Job: give the top of a hollow machine leg something for the table's screw to bite in.

- The leg is square steel tube with a 92 mm bore and 4 mm radii in the bore's corners. The bore scatters by some tenths from bar to bar.
- A steel table, 20 mm thick, lies on the leg's end. The cap must not stand above that end.
- One countersunk M12 screw, 35 mm long from the table's top, comes down on the leg's axis and is fully tightened.
- Four legs are welded into one frame before the table goes on, and the table's four holes must all line up.
- Dry workshop. Four per machine, 40 a year.

The screw has 35 - 20 = 15 mm left below the table, so the cap is 15 mm S235 plate. That is 1.25 diameters of M12 thread. It is laser cut and welded in flush with the leg's end. The weld can only be laid from above, so bead and tacks are ground level with that end before the table goes on. The table then bears on the cap, and the screw's pull does not bend it.

The plate is 91 mm square with 4 mm corners, 1 mm less than the bore. It is pushed against two walls and tacked there. The gap at the other two takes the weld and the scatter of the tube.

The thread must lie on the leg's axis, so it sits 0.5 mm off the plate's own middle in both directions. It is drilled and tapped through the table's hole once the frame is welded. Threads cut earlier would move with the welding.

CAD program (build123d, mm):

```python
"""Leg cap."""

from collections import namedtuple
from build123d import *

PITCH = {2.5: 0.45, 3: 0.5, 4: 0.7, 5: 0.8, 6: 1, 8: 1.25, 10: 1.5, 12: 1.75, 20: 2.5}  # ISO 261 coarse
SUNK = 2  # countersink over clearance hole, for ISO 10642
DOWEL_SLOT = 2  # a dowel's slot is so much longer than wide
DOWN = (Align.CENTER, Align.CENTER, Align.MAX)
TURN = {"+Z": Rot(0, 0, 0), "-Z": Rot(180, 0, 0), "+Y": Rot(-90, 0, 0), "-Y": Rot(90, 0, 0), "+X": Rot(0, 90, 0), "-X": Rot(0, -90, 0)}
Holes = namedtuple("Holes", "places d depth kind head fine", defaults=("drill", None, None))


def at(way, *points):
    return [Pos(*p) * TURN[way] for p in points]


def pitch(holes):
    return holes.fine or PITCH[holes.d]


LEG = 100
TUBE_WALL = 4
TUBE_R = 8
CAP_GAP = 1  # a cap is tacked against two walls; the weld gap at the other two takes up the scatter of the tube's bore
CAP, CAP_T = LEG - 2 * TUBE_WALL - CAP_GAP, 15  # tapped caps in the legs' tops


def drill(*patterns):
    """Cuts holes. A thread stands at its major diameter, over a core hole that goes three pitches deeper."""
    for holes in patterns:
        if holes.kind == "slot":
            with BuildSketch(*map(Plane, holes.places)) as plan:
                SlotCenterToCenter(DOWEL_SLOT, holes.d)
            extrude(plan.sketch, -holes.depth, mode=Mode.SUBTRACT)
            continue
        with Locations(*holes.places):
            Cylinder(holes.d / 2, holes.depth, align=DOWN, mode=Mode.SUBTRACT)
            if holes.kind == "tap":
                Cylinder((holes.d - pitch(holes)) / 2, holes.depth + 3 * pitch(holes), align=DOWN, mode=Mode.SUBTRACT)
            if holes.kind == "sunk":
                Cone(holes.d / 2, SUNK * holes.d / 2, (SUNK - 1) * holes.d / 2, align=DOWN, mode=Mode.SUBTRACT)
            if holes.head:
                Cylinder(holes.head[0] / 2, holes.head[1], align=DOWN, mode=Mode.SUBTRACT)


def slab(length, width, radius, z0, z1, centre=(0, 0), mode=Mode.ADD):
    """A plate with round corners."""
    with BuildSketch(Plane.XY.offset(z0)) as plan:
        with Locations(centre):
            RectangleRounded(length, width, radius)
    extrude(plan.sketch, z1 - z0, mode=mode)


CAP_HOLES = [Holes(at("+Z", (0, 0, CAP_T)), 12, CAP_T + 3.5, "tap")]
CAP_MIDDLE = (CAP_GAP / 2, CAP_GAP / 2)  # from the leg's axis, on which the thread lies

with BuildPart() as cap:
    slab(CAP, CAP, TUBE_R - TUBE_WALL, 0, CAP_T, CAP_MIDDLE)
    drill(*CAP_HOLES)

result = cap.part
```
